The wafer table moves along a slot in the floor of the saw's wet chamber. Bellows roof the slot, and a raised edge has to keep the water on the floor out of it. Design the edge for the long sides: two per saw, 240 a year.

Heights are from a level datum. The stainless floor is 1.5 mm thick and slopes, so its upper face is 2.1 mm up at the slot's left end and 10.9 mm at the right. End plates stand 675 mm apart. The slot must stay 190 mm clear, and the floor's opening is 194 mm wide.

A bought plastic runner clips onto the edge, for the bellows to settle on. It fits 2 mm sheet and stands 2 mm above it. The bellows' end flanges pass over at 65 mm and should clear the runner by 5. The bellows weigh 840 g together. Water and silicon slurry wet everything.

This is a plain strip of 304, laser-cut to 675 × 58 × 2 mm, welded to the floor and the end plates and then passivated.

The runner needs 2 mm sheet. With the strip's top at 58 mm the runner's top is at 60, so the flanges at 65 clear it by the 5 mm asked for. That leaves a wall 56 mm above the floor at the left end and 47 mm at the right.

The lower edge is straight and level although the floor slopes. The strip stands in the floor's opening and ends 0.6 to 9.4 mm below the sheet's underside, so the weld can follow the slope along its face. A plain rectangle also can't be fitted the wrong way round.

Strength decides nothing here: each side carries 0.84 × 9.81 / 2 = 4 N of bellows. The strip therefore has no folds or stiffeners.

The part in OpenSCAD (millimetres):

```openscad
// Coaming side.

$fn = 96;

thick_sheet = 2;
deck_z = 800;
x_travel = 345;
chuck_x = 175;
coaming_z = 858;
bellows_shut = 65;
hood_x = 100;
slot_x0 = chuck_x - hood_x - bellows_shut - x_travel;
slot_x1 = chuck_x + hood_x + bellows_shut;

translate([0, -thick_sheet / 2, 0])
    cube([slot_x1 - slot_x0, thick_sheet, coaming_z - deck_z]);
```
